This is the rotating top of an antenna positioner's drum. Datum: the axis and the top face, with x along the slide it carries.

- Hub below: face 212 across, 10 mm under the top face; centring ring 99.85 across, 3 high; eight M8 threads on a 136 circle, first at 22.5°.
- Slide on top: 216 wide, from x = 25 outward. M8 screws at x 44, y ±60 and at x 80, 140, 200, 260, y ±46; 6 mm dowels at (170, 46) and (230, -46). It tilts the table with 245 N m.
- Fixed drum wall: 596 inside, 600 outside, ending 6 mm below the top face. Cover it without touching.
- A slip ring 80 across lifts out through the centre.
- M5 threads: home pin at (179.3, 0), earth leads at (8, -85) and (8, 75).
- A hoist lifts the machine, at most 130 kg, by three points here.
- Indoors; 30 yearly.

The hub and the top face leave 10 mm, so the table is a 10 mm disc of 6061 plate, light enough to turn and thick enough to thread. It is cut out and then milled.

The body is 590 across and runs inside the drum wall with 3 mm all round. A rim 600 across and 3 thick covers the wall's edge, also with a 3 mm gap.

Underneath, a recess 100 across and 3.5 deep centres the table on the hub, and eight countersunk M8 screws keep the top flush for the slide. The central hole is 82, so the slip ring passes.

Six pockets, 150 across and 5 deep, save about 1.4 kg. They stay clear of the hub and of every slide screw, so those threads keep the full 10 mm. The dowel holes are 5.97 for a press fit.

Three M12 threads on a 540 circle take eye bolts. Even half the machine's weight on one of them is only 640 N.

The model, in build123d:

```python
"""Turntable. Heights are from the floor under the machine: the top face is at z = 190, the hub's face at z = 180."""

import math
from build123d import *

UP = (0, 0, 1)
DOWN = (0, 0, -1)
REAR = (1, 0, 0)
FAR = (0, 1, 0)
SIDES = (-1, 1)
CLEARANCE = {3: 3.4, 4: 4.5, 5: 5.5, 6: 6.6, 8: 9, 10: 11}
SUNK_HEAD = 2.24  # ISO 10642 head, in diameters
LEAD_IN = 0.5
DOWEL_SEAT = 5.97
DRUM_D, DECK, TABLE_T, TABLE_RIM, TABLE_HOLE, RUNNING_GAP = 600, 190, 10, 3, 82, 3
SKIRT_T = 2
LIFT_PCD, LIFT_ANGLES = 540, (-45, 45, 180)  # M12 threads for eye bolts; it is lifted with the slide run in
MODULE = 1.25
WHEEL_TEETH = 180
WORM_PD = 25
WHEEL_PD = MODULE * WHEEL_TEETH
WORM_Y = (WHEEL_PD + WORM_PD) / 2
RING_H = 35
HUB_TOP = DECK - TABLE_T
HUB_FLANGE_T = 10
HUB_PILOT = 100
HUB_PILOT_SEAT = 3.5
RING_TOP = HUB_TOP - HUB_FLANGE_T
RING_Z = RING_TOP - RING_H
BOSS_END = (-104, 128)
PAD_T = 20


def spot(point, way=UP, x=None):
    return Plane(origin=point, z_dir=way, x_dir=x or (FAR if abs(way[0]) == 1 else REAR)).location


def ring(at, pcd, angles):
    return [at * Pos(pcd / 2 * math.cos(math.radians(a)), pcd / 2 * math.sin(math.radians(a))) for a in angles]


def evenly(count, first=0):
    return [first + 360 * k / count for k in range(count)]


def raised(spots, by):
    return [at * Pos(0, 0, by) for at in spots]


def within(frame, spots):
    return [frame * at for at in spots]


AZIMUTH_SENSOR = Pos(BOSS_END[1] - PAD_T / 2, WORM_Y + 10, RING_Z) * Rot(0, 0, 90)
SLIDE = Pos(0, 0, DECK)
TABLE_BOLTS = ring(Pos(0, 0, HUB_TOP), 136, evenly(8, 22.5))
LIFT_POINTS = ring(SLIDE, LIFT_PCD, LIFT_ANGLES)
TABLE_EARTHS = [Pos(8, y, DECK) * Rot(0, 0, 90) for y in (-85, 75)]
HOME_PIN = [spot((math.hypot(AZIMUTH_SENSOR.position.X, AZIMUTH_SENSOR.position.Y), 0, HUB_TOP), DOWN)]
BED_BOLTS = [Pos(x, side * y) for x, y in ((44, 60), (80, 46), (140, 46), (200, 46), (260, 46)) for side in SIDES]
BED_DOWELS = [Pos(170, 46), Pos(230, -46)]
STANDING, HANGING = (Align.CENTER, Align.CENTER, Align.MIN), (Align.CENTER, Align.CENTER, Align.MAX)


def boss(spots, d, height):
    with Locations(*spots):
        Cylinder(d / 2, height, align=STANDING)


def drilled(spots, d, depth, above=0):
    with Locations(*raised(spots, above)):
        Cylinder(d / 2, depth + above, align=HANGING, mode=Mode.SUBTRACT)


def coned(spots, d, mouth):
    with Locations(*spots):
        Cone(d / 2, mouth / 2, (mouth - d) / 2, align=HANGING, mode=Mode.SUBTRACT)


def seat(at, d, depth):
    drilled([at], d, depth)
    coned([at], d, d + 2 * LEAD_IN)


def cleared(spots, m, thickness):
    """Clearance holes through what lies on the tapped face."""
    drilled(raised(spots, thickness), CLEARANCE[m], thickness)


def countersunk(spots, m, thickness):
    cleared(spots, m, thickness)
    coned(raised(spots, thickness), CLEARANCE[m], SUNK_HEAD * m)


with BuildPart() as table:
    boss([Pos(0, 0, HUB_TOP)], DRUM_D - 2 * (SKIRT_T + RUNNING_GAP), TABLE_T)
    boss([Pos(0, 0, DECK - TABLE_RIM)], DRUM_D, TABLE_RIM)
    drilled(ring(spot((0, 0, HUB_TOP), DOWN), 410, range(60, 301, 48)), 150, TABLE_T / 2)  # lightening pockets
    drilled([SLIDE], TABLE_HOLE, TABLE_T)
    seat(spot((0, 0, HUB_TOP), DOWN), HUB_PILOT, HUB_PILOT_SEAT)
    countersunk(TABLE_BOLTS, 8, TABLE_T)
    drilled(within(SLIDE, BED_BOLTS), 8, TABLE_T)
    drilled(within(SLIDE, BED_DOWELS), DOWEL_SEAT, TABLE_T)
    drilled(HOME_PIN + TABLE_EARTHS, 5, TABLE_T)
    drilled(LIFT_POINTS, 12, TABLE_T)

result = table.part
```
